The robot's two fingers are bare aluminium and need a gripping surface. Both take the same pad, so 60 a year.

Datum is the fingertip. The finger's flat face is unbroken for 148 mm from the tip. It is 48.6 mm wide and narrows over the last 30 mm to 24 mm at the tip. Two M4 button-head screws can go through it on the centreline, at 50 and 86 mm from the tip, and the pad is also glued to the face, so that its ends don't lift. With the gripper closed, 12 mm remains between the two bare faces, and we want to be able to hold a wire.

Each finger presses with 160 to 270 N. The heaviest object is 5 kg, often wet, dusty or oily, and sometimes dragged toward the robot. Nothing hard may touch it. Temperatures run from -10 to 50 °C.

To hold 5 kg at the lowest force, the pads need a friction of only 49 / (2 × 160) = 0.15. Rubber gives more than that even when wet, and NBR stands oil and fuel. But oil on a smooth object can bring the friction down to about 0.1, at which 160 N holds only 2 × 160 × 0.1 / 9.81 = 3.3 kg. Roll the hand so that a heavier oily object rests on the lower finger.

The pad is 6 mm thick, half the gap, so the two meet when the fingers close. It is 142 mm long and 46 mm wide, and follows the finger's taper.

Grooves 4 mm wide and 1.5 mm deep run across it every 8 mm. Their edges resist a pull along the finger and give water and dust somewhere to go. But the grooves of the two pads face each other, and a wire of up to 2.4 mm that lies along them is loose. So the last 30 mm at the tip is plain and holds it; grip thin wire there.

Each screw head sits in a 10 mm recess on 2.5 mm of rubber, 1.3 mm below the gripping face, so no metal touches a flat object. All of these shapes open toward the front, so a simple mould that parts at the flat back releases the pad.

A corner or stud narrower than 10 mm could still enter an open recess and touch the steel head. So once the screws are tight, both recesses are filled flush with flexible polyurethane adhesive, which cures before use. Take a paste that doesn't run, as grooves open into both recesses. It fills the screws' sockets too; cut it out before you undo them.

CAD program (build123d, mm):

```python
"""Finger pad. The fingertip is at x = -160, and x points back along the finger; the flat back is z = 0, and the pad grips toward +z."""

from math import dist
from build123d import *

FINGER, PAD_SCREWS = 160, [(-110, 0), (-74, 0)]
CENTRE = [(0, 0)]
X, Y, Z = Vector(1, 0, 0), Vector(0, 1, 0), Vector(0, 0, 1)
ACROSS = {"x": Plane.YZ, "y": Plane.XZ, "z": Plane.XY}
ALONG = {"x": X, "y": Y, "z": Z}
THROUGH = {"x": Plane.YX, "y": Plane.XY, "z": Plane.XZ}


def sketch_of(outline, plane=Plane.XY):
    """A polygon of corners (u, v), or (u, v, radius) where they are rounded."""
    with BuildSketch(plane) as sketch:
        with BuildLine():
            Polyline([corner[:2] for corner in outline], close=True)
        make_face()
        for radius in sorted({corner[2] for corner in outline if corner[2:] and corner[2]}):
            corners = [corner[:2] for corner in outline if corner[2:] == (radius,)]
            fillet([v for v in sketch.vertices() if any(dist((v.X, v.Y), c) < 1e-4 for c in corners)], radius)
    return sketch.sketch


def prism(axis, outline, a, b, mode=Mode.ADD):
    extrude(Pos(ALONG[axis] * min(a, b)) * sketch_of(outline, ACROSS[axis]), abs(b - a), dir=ALONG[axis], mode=mode)


def revolved(profile, axis="z", centres=CENTRE, mode=Mode.ADD):
    """A profile of (diameter, place along the axis), revolved about each centre."""
    section = sketch_of([(d / 2, *rest) for d, *rest in profile], THROUGH[axis])
    solid = revolve(section, Axis((0, 0, 0), ALONG[axis]), mode=Mode.PRIVATE)
    add([Pos(ACROSS[axis].from_local_coords(centre)) * solid for centre in centres], mode=mode)


def finger_side(height):
    return [(30, -height), (30, height), (30 - FINGER, height), (-FINGER, 12, 3), (-FINGER, -12, 3), (30 - FINGER, -height)]


teeth = [p for x in range(30 - FINGER, -24, 8) for p in ((x, 6), (x + 2, 4.5), (x + 4, 6))]  # the last 30 at the tip is plain, to hold a wire
with BuildPart() as pad:
    prism("y", [(-FINGER, 0), (-FINGER, 6), *teeth, (-18, 6), (-18, 0)], -23, 23)
    prism("z", finger_side(23), 0, 6, Mode.INTERSECT)
    revolved([(0, 0), (4.5, 0), (4.5, 2.5), (10, 2.5), (10, 6), (0, 6)], "z", PAD_SCREWS, Mode.SUBTRACT)  # filled flush over the screws with polyurethane adhesive

result = pad.part
```
